Inside a hollow robot joint, a tube must line the cable's way and carry the output's angle to an encoder at the rear. Take the output flange's outer face as zero and measure backward. The flange has a 20 mm bore and, at its rear, a recess 22.8 mm across whose floor lies at 5 mm and which is 1 mm deep. A ball bearing, 20 × 27 × 4 mm, sits from 7 to 11 mm in parts that turn with the motor. From 12 to 77.3 mm the motor shaft, of 19 mm bore, spins round the tube at up to 3,030 rpm. The encoder ring, of 17.64 mm bore, lies from 78.3 to 81.5 mm and needs 0.7 mm of slide for its setting. Cables with plugs up to 12 mm wide are drawn through, past a bushing of 16.2 mm outside diameter and 15 mm bore, which sits 3 mm deep at the front. Each arm has three such joints, so 900 are needed a year.

The tube carries only an encoder ring and the rub of a cable, so a thin wall will do. It is turned from 6061-T6, 81.5 mm long.

A 15 mm bore passes the 12 mm plugs. With 18 mm outside, the wall is 1.5 mm and the spinning shaft stays 0.5 mm away all round.

At the front the tube grows to 19.98 mm. This one diameter slides in the ball bearing and is bonded in the flange's 20 mm bore. A collar 1 mm thick and 21.8 mm across stops against the recess floor, so the flange sets the tube's position and no shim is needed.

At the rear, 3.9 mm are reduced to 17.6 mm for the encoder ring. The ring can slide there while it is set to its air gap, before its bond cures. The front bore is opened to 16.2 mm for 3 mm. The cable bushing then lies flush with the bore, and plugs don't catch on it. At the rear, a sharp edge could nick a cable that is pulled over it, so the bore has a 0.3 mm chamfer there. Of the 1.3 mm wall under the encoder ring, 1 mm is left at the end face.

CAD program (CadQuery, mm):

```python
"""Arm cable tube. The flange's outer face lies at z = 32.5; the tube runs backward from it, toward -z, and ends at z = -49."""

import cadquery as cq

BUSHING_T, BUSHING_L, COLLAR_W, COLLAR_T = 0.6, 3, 0.9, 1
SLIDE = 0.02
ENCODER_H, HUB_L, SETTING = 5, 3.2, 0.7  # setting: how far a ring can slide on its seat
CHAMFER = 0.3

# axes 1 to 3
gear_h, housing_l, brake_l = 26.5, 33, 11
inner = (20, 27, 4)
tube_d, tube_bore, web_t = 18, 15, 6

wave_top = gear_h - 1
brake_z = -housing_l - brake_l
tube_end = brake_z - ENCODER_H
inner_z = wave_top - inner[2]

bore, r, seat, top = tube_bore / 2, tube_d / 2, (inner[0] - SLIDE) / 2, gear_h + web_t
ring_seat, stop = tube_end + HUB_L + SETTING, gear_h + COLLAR_T

result = (
    cq.Workplane("XZ")
    .polyline([
        (bore, tube_end + CHAMFER),
        (bore + CHAMFER, tube_end),
        (r - 0.2, tube_end),
        (r - 0.2, ring_seat),
        (r, ring_seat),
        (r, inner_z),
        (seat - CHAMFER, inner_z),
        (seat, inner_z + CHAMFER),
        (seat, gear_h),
        (seat + COLLAR_W, gear_h),
        (seat + COLLAR_W, stop),
        (seat, stop),
        (seat, top - CHAMFER),
        (seat - CHAMFER, top),
        (bore + BUSHING_T, top),
        (bore + BUSHING_T, top - BUSHING_L),
        (bore, top - BUSHING_L),
    ])
    .close()
    .revolve(360, (0, 0, 0), (0, 1, 0))
)
```
